- What it does: clamps a control horn to a thin foam control surface, from the opposite face, and receives the horn's two screws.
- Datum: the outer foam face on this part's side.
- Horn: its base lies on the far face, 5.0 mm away when tightened. It is 1.5 thick, with two 2.2 mm holes 9 apart.
- Screws: M2 x 6, put in from the horn's side.
- Foam: 5.4 mm thick before clamping; it crushes if a screw is simply tightened on it.
- Flat seat on this side: 16 x 14.
- Load: the servo can push or pull the horn's eye with 10.7 N, 17 mm below the horn's seat. The screws sit 4 mm from the nearer edge of the horn's base.
- Sits in the airstream, so keep it low.
- Six per aircraft, 18,000 a year.

The foam under the horn's edge gives way, so at the worst the horn levers on the rims of the bosses, 2.1 mm from the screws' axes: 10.7 N x 17 / 2.1 = 87 N, or 43 N for each screw. Foam can't take that from loose nuts, so one plate joins both threads.

The plate is 15 x 8 and 1.5 thick. Two bosses of 4.6 mm pass through the foam, 9 apart, and bear on the horn's base. Their height of 6.5 mm includes the plate, which fixes the clamped foam at 5.0 mm. The foam is squeezed by 0.4 mm, and harder tightening only loads nylon.

Each screw has 4.5 mm of thread in its boss. That is about π x 2 x 4.5 / 2 = 14 mm² in shear, or 3.1 MPa, which PA6 carries easily.

18,000 a year pays for a multi-cavity mould. The holes are cored, then drilled to size and tapped M2. Fillets of 0.5 mm join bosses and plate.

CAD program (build123d, mm):

```python
"""Backplate. Its bosses pass through the foam and bear on the horn.

z = 0 is the plate's outer face, 1.5 mm outside the foam face; z runs toward the horn.
"""

from build123d import *

DRAFT = 1.5
LEAD_IN = 0.3
ROOT_FILLET = 0.5
HORN_T = 1.5
HORN_GRIP = 5
HORN_SCREWS = [(-4.5, 14), (4.5, 14)]
BACKPLATE, BACKPLATE_BOSS_D, BACKPLATE_H = (15, 8), 4.6, HORN_T + HORN_GRIP
BACKPLATE_BOSSES = [(x, 0) for x, _ in HORN_SCREWS]
HORN_SCREW_D = 2
BOARD_R = 2


def boss_roots(plate, z):
    return [edge for edge in plate.edges().filter_by_position(Axis.Z, z - 0.01, z + 0.01) if edge.is_closed]


size = BACKPLATE
bosses = BACKPLATE_BOSSES
flange = HORN_T
boss_d = BACKPLATE_BOSS_D
height = BACKPLATE_H
thread_d = HORN_SCREW_D
lead_in = 0

with BuildPart() as plate:
    with BuildSketch(Plane.XY.offset(lead_in)) as plan:
        RectangleRounded(*size, BOARD_R)
    extrude(amount=flange - lead_in, taper=DRAFT)
    if lead_in:
        extrude(plan.sketch, -lead_in, taper=45)
    with BuildSketch():
        with Locations(*bosses):
            Circle(boss_d / 2)
    extrude(amount=height, taper=DRAFT)
    fillet(boss_roots(plate, flange), ROOT_FILLET)
    with Locations(*bosses):
        Hole(thread_d / 2)
    chamfer(plate.edges(Select.LAST).filter_by(GeomType.CIRCLE), LEAD_IN)

result = plate.part
```
